Two small holes in the back of a pipette's handle give a pin access to its setting rings. Each needs a stopper that keeps liquid out. Distances are from the pipette's axis.

- Hole: 3.6 mm, through a PP wall whose inner face is at 10.8 mm in one place and 11.0 mm in the other.
- Counterbore: 5.6 mm across, floor at 13.25 mm. The skin is at 14.2 mm and 14.5 mm.
- Behind the wall a tube has a 4.6 mm hole on the same line; a ring turns inside it, up to 7.9 mm from the axis.
- Nothing may stand more than 0.3 mm proud of the skin where the palm lies.
- The user takes one out to trim the volume, with the same pin that turns the ring.
- Pushed in by hand, without glue.
- 70% ethanol wipes; steam at 121 °C.
- Two to a pipette, 40,000 a year.

Silicone seals by being squeezed, stands 121 °C steam and can be pierced, so the setting pin also draws the plug. No slot or tab is needed on the outside.

The shank is 4 mm in a 3.6 mm hole, which squeezes it 0.2 mm all round, or 10%. Near its inner end it swells to 4.4 mm. The squeezed shank grows longer, so that swelling ends up 0.5 to 0.7 mm behind the wall. It keeps the plug from coming out, but only the squeeze keeps the head from lifting that far, which would leave it more than 0.3 mm proud. The swelling should sit 0.5 mm nearer the head, to catch at once.  The end tapers to 3 mm, so it finds the hole by hand.

A head 5.5 mm across and 1 mm thick stops on the counterbore's floor. Its flat top lies 0.25 mm below one skin and level with the other, whose curve leaves the sides about 0.2 mm proud. The inner end is drawn at 9.25 mm. Silicone keeps its volume, so the squeezed shank grows about 0.45 mm longer and brings the end to 8.8 mm, 0.9 mm short of the turning ring.

It is pressed in a mould parted under the head, and the soft swelling pulls out of the cavity.

The model, in FreeCAD:

```python
"""Plug. Its inner end is at z = 0, 9.25 mm from the pipette's axis, and z points outward."""

import FreeCAD as App
import Part
from FreeCAD import Vector

PLUG_HEAD_D, PLUG_HEAD_H = 5.5, 1
PLUG_D = 4
PLUG_L = 5


def profile(*points):
    """A half section (radius, height) to revolve."""
    corners = [Vector(x, 0, z) for x, z in points]
    return Part.Face(Part.makePolygon(corners + corners[:1]))


r, neck = PLUG_D / 2, PLUG_L - PLUG_HEAD_H
section = profile((0, 0), (r - 0.5, 0), (r + 0.2, 1.2), (r, 1.5), (r, neck), (PLUG_HEAD_D / 2, neck), (PLUG_HEAD_D / 2, PLUG_L), (0, PLUG_L))
plug = section.revolve(Vector(0, 0, 0), Vector(0, 0, 1), 360)
rim = [e for e in plug.Edges if isinstance(e.Curve, Part.Circle) and abs(e.CenterOfMass.z - PLUG_L) < 0.01]
plug = plug.makeFillet(0.4, rim)

result = plug
Part.show(result)
```
